Job: carry a ball nut between the two arms that it swings, in the tilt drive of a vacuum gripper.

- Ball nut: 50 mm body, 12 mm flange on the front face, six M8 x 30 bolts on a 65 mm circle at 0, 45, 135, 180, 225 and 315 degrees, with 0 degrees towards one arm.
- The arms turn on two hardened pins in line with each other, square to the screw and crossing its axis. The pins are 24 mm thick where this block holds them.
- The arms' bush collars face each other 130 mm apart.
- Force along the screw: 9.2 kN at rest, 20 kN at most, half on each pin, 10.5 mm outside the block if it nearly fills that gap.
- The block moves with the arms, so spare weight counts.
- 12 needed a year.

Each pin sticks out of the block like a short beam, so the depth of its seat matters. I make the block 129 mm wide, which leaves 0.5 mm to each collar, and seat the pins 26 mm deep. At 10 kN a pin, the direct load and the tipping moment add up to about 103 MPa at the mouth of the seat. Aluminium 6061-T6 yields near 275 MPa and stands that.

The seats can't go much deeper: the M8 threads at 0 and 180 degrees pass 2 mm from them.

The block is 40 mm thick, so the seats lie in its middle and the M8 threads can be 21 mm deep. It is 66 mm high in the middle, with 8 mm of metal over the 50 mm bore, and slopes to 36 mm at the ends to save weight. All of it is milled from flat bar.

CAD program (FreeCAD, mm):

```python
"""Nut block."""

from math import cos, radians, sin
import FreeCAD as App
import Part
from FreeCAD import Vector

LEAD_IN = 0.5
COARSE = {3: 0.5, 4: 0.7, 5: 0.8, 6: 1, 8: 1.25, 10: 1.5, 16: 2}
NUT_D = 50
NUT_CIRCLE = 65
NUT_BOLT_ANGLES = (0, 45, 135, 180, 225, 315)
YOKE_HALF, YOKE_HIGH, YOKE_T, YOKE_CROWN, YOKE_SHOULDER = 64.5, 33, 40, 30, 18
TRUNNION_D, TRUNNION_DEEP, NUT_TAP = 24, 26, 21


def toward(point, angle, length):
    return point[0] + length * cos(radians(angle)), point[1] + length * sin(radians(angle))


NUT_BOLTS = [toward((0, 0), angle, NUT_CIRCLE / 2) for angle in NUT_BOLT_ANGLES]
UP = Vector(0, 0, 1)
RIGHT = Vector(1, 0, 0)
LEFT = Vector(-1, 0, 0)


def drill(shape, points, d, deep, up=UP, tip=False):
    """Holes in the shape, from points on a face that looks along up."""
    for p in points:
        shape = shape.cut(Part.makeCylinder(d / 2, deep, p, up * -1))
        if tip:
            shape = shape.cut(Part.makeCone(d / 2, 0, 0.3 * d, p - up * deep, up * -1))
    return shape


def seat(shape, points, d, deep, up=UP, through=True):
    """Reamed or bored holes, with a lead-in at each mouth."""
    shape = drill(shape, points, d, deep, up)
    for p in points:
        shape = shape.cut(Part.makeCone(d / 2 + LEAD_IN, d / 2, LEAD_IN, p, up * -1))
        if through:
            shape = shape.cut(Part.makeCone(d / 2 + LEAD_IN, d / 2, LEAD_IN, p - up * deep, up))
    return shape


def tap(shape, points, d, deep, up=UP):
    """Blind threads, drilled three pitches deeper."""
    pitch = COARSE[d]
    shape = drill(shape, points, d - pitch, deep + 3 * pitch, up, tip=True)
    return drill(shape, points, d, deep, up)


def yoke_outline():
    quarter = [(YOKE_HALF, YOKE_SHOULDER), (YOKE_CROWN, YOKE_HIGH)]
    half = quarter + [(-x, t) for x, t in quarter[::-1]]
    return half + [(-x, -t) for x, t in half]


corners = [Vector(x, y, -YOKE_T / 2) for x, y in yoke_outline()]
part = Part.Face(Part.makePolygon(corners + corners[:1])).extrude(Vector(0, 0, YOKE_T))
part = seat(part, [Vector(0, 0, YOKE_T / 2)], NUT_D, YOKE_T)
part = tap(part, [Vector(x, y, YOKE_T / 2) for x, y in NUT_BOLTS], 8, NUT_TAP)
for way in (RIGHT, LEFT):
    part = seat(part, [way * YOKE_HALF], TRUNNION_D, TRUNNION_DEEP, way, through=False)

result = part.removeSplitter()
Part.show(result)
```
